The bobbin carries the coil of a DC link choke and insulates it from the earthed iron core.

- Datum: centre of the core's tongue; x across, y through the stack, z along the tongue.
- Core: tongue 36 x 36 mm with sharp corners. The window is 54 mm long, and the outer legs' inner faces stand at x = ±36.
- Coil: 42 turns of 5 x 2 mm copper strip in six layers of seven, about 0.8 kg. It builds up 14 mm, with a 0.5 mm paper wrap over it. A 4.7 mm paper margin lies beside the layers at each end.
- Room in y: 35.5 mm to the front, 38 mm to the rear.
- Insulation: up to 780 V to the core; at least 6.3 mm of surface path from copper to core.
- Heat: the coil averages an estimated 130 °C, and is impregnated with resin.
- Make 20,000 a year.

Two half bobbins would be easier to mould, but their joint would give a short path from copper to tongue. This one is a single moulding, with two slides forming the winding room. PPS-GF40 suits a coil at 130 °C.

The bore is 36.4 mm square at its middle and widens toward both ends by 0.5° of draft. Its corners have only 0.5 mm of radius; 1 mm would foul the steel.

The tube wall is 1.5 mm at its middle, and its outer corners are rounded by 2 mm for the strip. Between the cheeks are at least 50.4 mm. Less both margins, 41 mm remain: seven turns need eight strip widths, 40 mm, because each layer advances as it winds.

The cheeks are 70.4 mm square, so they stand 1.5 mm above the copper and 0.8 mm from the outer legs. The path to the core is then 4.7 + 1.5 + 0.8 = 7 mm. Their inner faces have draft, which leaves about 1.2 mm at the rim.

CAD program (CadQuery, mm):

```python
"""Choke bobbin. An EI 108 bobbin in one piece: no seam leads from the winding to the tongue."""

import math

import cadquery as cq

RIB_DRAFT = 0.5
SMALL_R = 0.5
EI = 108
TONGUE = EI / 3
WINDOW = EI / 2
BOBBIN_BORE = TONGUE + 0.4
BOBBIN_WALL = 1.5
BOBBIN_LONG = WINDOW - 0.6
BOBBIN_R, BOBBIN_CHEEK, BOBBIN_CHEEK_R = 2, 70.4, 6
COIL_BORE, COIL_ROOM = BOBBIN_BORE + 2 * BOBBIN_WALL, BOBBIN_LONG - 2 * BOBBIN_WALL

# The cheek thins from its middle line towards both sides
half = BOBBIN_CHEEK / 2
rim = COIL_ROOM / 2 + half * math.tan(math.radians(RIB_DRAFT))
cheek = (
    cq.Workplane("YZ")
    .workplane(offset=-half)
    .polyline([
        (-half, BOBBIN_LONG / 2),
        (-half, rim),
        (0, COIL_ROOM / 2),
        (half, rim),
        (half, BOBBIN_LONG / 2),
    ])
    .close()
    .extrude(BOBBIN_CHEEK)
    .edges("|Z")
    .fillet(BOBBIN_CHEEK_R)
)

tube = (
    cq.Workplane("XY")
    .rect(COIL_BORE, COIL_BORE)
    .extrude(BOBBIN_LONG / 2)
    .edges("|Z")
    .fillet(BOBBIN_R)
)

# The bore widens from the middle to the end
bore = (
    cq.Workplane("XY")
    .placeSketch(cq.Sketch().rect(BOBBIN_BORE, BOBBIN_BORE).vertices().fillet(SMALL_R))
    .extrude(BOBBIN_LONG / 2, taper=-RIB_DRAFT)
)

# The inside corner between tube and cheek
reach = COIL_BORE / 2 + SMALL_R
corner = cq.selectors.BoxSelector(
    (-reach, -reach, COIL_ROOM / 2 - BOBBIN_WALL / 2),
    (reach, reach, COIL_ROOM / 2 + BOBBIN_WALL / 2),
    boundingbox=True,
)

bobbin = (
    cheek.union(tube)
    .edges(corner)
    .fillet(SMALL_R)
    .cut(bore)
    .mirror("XY", union=True)
)

result = bobbin
```
